A small humanoid's thigh consists of two actuators, for hip and knee. This part makes one rigid piece of them.

Datum: middle of the hip axis; x to the knee axis, 58 away and parallel; y forward, z along the axes.

- Both cases: 20.14 wide, tail end 30 from the axis, faces at z ±18.5; corners rounded 1.6, edges round the faces chamfered 1. The hip actuator's tail points to the knee, turned 21° forward of x. The knee actuator's points back to the hip, turned 42° forward.
- Screw pilots, Ø1.6 and 5.5 deep for 2 mm self-tapping screws, from each axis toward its tail: on the outer face at 20, ±7.2 aside, and at 27.2 in line; on the inner face at 27.2, ±7.2 aside.
- Ø20 discs turn on both axes, from 2.55 outside the faces.
- The angle between the actuators mustn't depend on the screws alone.
- The same piece must fit either leg.
- Stall torque 1.67 N m at both axes.
- 4,000 a year.

The tails meet at an angle, so I need a piece that sees both cases from the front and both sides: a channel. It is 1.5 mm 5052-H32, laser-cut, folded twice, given a lip that is pressed in from the front, and coated.

Its front lies parallel to the hip actuator's front flank, 0.1 mm off it for the coat, so that flank sets the angle. The knee actuator's tail corner comes to about 0.2 mm from the same front, and stops there if its screws slip. That holds it one way only: turned the other way the corner leaves the front, and the screws alone would hold the angle, with about 1° of slip in their 2.3 mm holes. So a lip 20 mm wide is cut free in the front and pressed in by 63°, square to the knee actuator's tail. Its edge stops the tail, again 0.1 mm off for the coat, up to 6.5 mm from the tail's middle on the hip's side. The farthest screw lies 13.7 mm across from there, so its 0.15 mm of play leaves about 0.6°. The lip's opening lies between the hip actuator's case and the knee actuator's corner, so both keep their stops.

A stall presses the lip with about 120 N, 1.67 N m over those 13.7 mm. The 13 mm of front that it hangs from then sees about 150 MPa, reckoned as a bar whose ends turn freely; the sheet yields at about 190.

The sides stand 37.4 mm apart inside, 0.2 mm of play on each face, and reach back over the full width of the hip actuator's case. They begin 17 mm from the hip axis, beyond the disc. For bending between the actuators, two sides 22 mm deep give 239 mm³, so a stall means about 7 MPa before the screw holes are taken off.

In the other leg the outer and inner faces change places. Both sides therefore carry the same nine holes, and one blank serves both legs. Five are for the hip actuator and four for the knee actuator, whose forward outer pilot at 20 lies past the sides' slanted end and stays empty.

On each side the three holes nearest the front lie only 0.3 to 0.8 mm from the bend, and folding would pull them oval. So they are left out of the laser cutting and drilled 2.3 mm after folding, before the coat.

CAD program (build123d, mm):

```python
"""Thigh sleeve. Joins the hip pitch and knee servos tail to tail; the one's flank and the other's corner stop on its front.
A lip, pressed in from the front, stops the knee servo's tail the other way.
Both sides carry every hole, so it serves either leg."""

import math
from build123d import *

PLATE = 2  # another sheet thickness; it doesn't shape this part
SHEET = 1.5  # this part's thickness; the inside radius of its bends is the same
SKIN = 1.2  # likewise not used in this part's shape
RELIEF = 1.6  # slot beside a bend that ends inside a wall
M2_CLEAR = 2.3
FORK_PLAY = 0.2  # on each side of a servo in its bracket, for the coat and the bends; the screws draw it shut
SEAT_PLAY = 0.1  # room for the coat on a face that a servo stops on
SERVO_TAIL, SERVO_WIDE = 30, 20.14
CASE_FACE = 18.5  # from the middle to each screwing face
CASE_ROW, CASE_PITCH = 20, 7.2
DRIVEN_HOLES = [(CASE_ROW, -CASE_PITCH), (CASE_ROW, CASE_PITCH), (CASE_ROW + CASE_PITCH, 0)]
TAIL_HOLES = [(CASE_ROW + CASE_PITCH, y) for y in (-CASE_PITCH, CASE_PITCH)]
CASE_FORK = CASE_FACE + FORK_PLAY
THIGH, HIP_SERVO_LEAN, KNEE_SERVO_LEAN = 58, 21, 42
SLEEVE_FRONT = SERVO_WIDE / 2 + SEAT_PLAY + SHEET
SLEEVE_BACK, SLEEVE_TOP, SLEEVE_END, SLEEVE_BACK_END = 10.2, 17, 53, 45
LIP_AT, LIP_HALF, LIP_WINDOW = 32, 10, 40  # the lip's corner, half its width, and the end of the opening that it is cut from


def tan(angle):
    return math.tan(math.radians(angle))


def outline(*corners, mode=Mode.ADD):
    """Adds to the sketch a closed outline through corners (x, y), or (x, y, radius) where they are rounded."""
    if sum(a[0] * b[1] - b[0] * a[1] for a, b in zip(corners, corners[1:] + corners[:1])) < 0:
        corners = corners[::-1]
    face = Face(Wire.make_polygon([c[:2] for c in corners]))
    for x, y, radius in (c for c in corners if len(c) == 3):
        face = face.fillet_2d(radius, [face.vertices().sort_by_distance((x, y, 0))[0]])
    add(face, mode=mode)


def setback(angle, t):
    """From a bend's sharp corner to where its radius begins, on the outside of the bend or, if the angle is negative, the inside."""
    return (2 * t if angle > 0 else t) * tan(abs(angle) / 2)


def fold(wall, at, heading, span, angle, t):
    """Adds a bend to the wall that stands on the plane `wall`. The sharp corner passes through `at`; the wall runs into it along `heading`.
    Gives the flange's plane: origin on the corner, x along the bend (as `span`), y away from it."""
    corner = wall.location * Pos(*at) * Rot(0, 0, heading - 90)
    start = corner * Pos(0, -setback(angle, t), 0)
    section = Face(Wire.make_polygon([(span[0], 0, 0), (span[1], 0, 0), (span[1], 0, t), (span[0], 0, t)]))
    axis = Axis((0, 0, 2 * t), (1, 0, 0)) if angle > 0 else Axis((0, 0, -t), (-1, 0, 0))
    add(Solid.revolve(section, abs(angle), axis).moved(start))
    return Plane(corner * Rot(angle, 0, 0))


PLATE_BEND, BEND, THIN_BEND = (setback(90, t) for t in (PLATE, SHEET, SKIN))
HIP_SERVO = Rot(0, 0, HIP_SERVO_LEAN)
KNEE_SERVO = Pos(THIGH, 0, 0) * Rot(0, 0, 180 - KNEE_SERVO_LEAN)
SLEEVE_FACE = Plane(HIP_SERVO * Plane((0, SLEEVE_FRONT, 0), (1, 0, 0), (0, -1, 0)).location)
OUTER_SLEEVE_HOLES = [(lean * Pos(*hole)).position for lean, holes in ((HIP_SERVO, DRIVEN_HOLES), (KNEE_SERVO, DRIVEN_HOLES[1:])) for hole in holes]
INNER_SLEEVE_HOLES = [(lean * Pos(*hole)).position for lean in (HIP_SERVO, KNEE_SERVO) for hole in TAIL_HOLES]

half, deep = CASE_FORK + SHEET, SLEEVE_FRONT + SLEEVE_BACK
lip_angle = HIP_SERVO_LEAN + KNEE_SERVO_LEAN  # square to the knee servo's tail
lip_turn = setback(lip_angle, SHEET)
lip_root = LIP_AT - lip_turn
lip_long = (KNEE_SERVO.inverse() * HIP_SERVO * Pos(LIP_AT, SLEEVE_FRONT, 0)).position.X - SERVO_TAIL - SEAT_PLAY
with BuildPart() as sleeve:
    with BuildSketch(SLEEVE_FACE):
        outline((SLEEVE_TOP, 0), (SLEEVE_END, 0), (SLEEVE_END, half - BEND), (SLEEVE_TOP, half - BEND))
        slot = [(lip_root, LIP_HALF), (lip_root - RELIEF, LIP_HALF, 0.6), (lip_root - RELIEF, LIP_HALF + RELIEF, 0.6)]
        outline((lip_root, 0), *slot, (LIP_WINDOW, LIP_HALF + RELIEF, 0.6), (LIP_WINDOW, 0), mode=Mode.SUBTRACT)
    extrude(amount=SHEET)
    lip = fold(SLEEVE_FACE, (LIP_AT, 0), 0, (-LIP_HALF, 0), lip_angle, SHEET)
    with BuildSketch(lip):
        outline((0, lip_turn), (-LIP_HALF, lip_turn), (-LIP_HALF, lip_long, 1), (0, lip_long))
    extrude(amount=SHEET)
    side = fold(SLEEVE_FACE, (0, half), 90, (SLEEVE_TOP, SLEEVE_END), 90, SHEET)
    with BuildSketch(side):
        outline((SLEEVE_TOP, BEND), (SLEEVE_END, BEND), (SLEEVE_BACK_END, deep, 1.5), (SLEEVE_TOP, deep, 1.5))
    extrude(amount=SHEET)
    with BuildSketch(Plane.XY.offset(CASE_FORK)):
        # The three nearest the front are drilled after folding, not laser-cut
        with Locations(*OUTER_SLEEVE_HOLES, *INNER_SLEEVE_HOLES):
            Circle(M2_CLEAR / 2)
    extrude(amount=SHEET, mode=Mode.SUBTRACT)
    mirror(about=Plane.XY)

result = sleeve.part
```
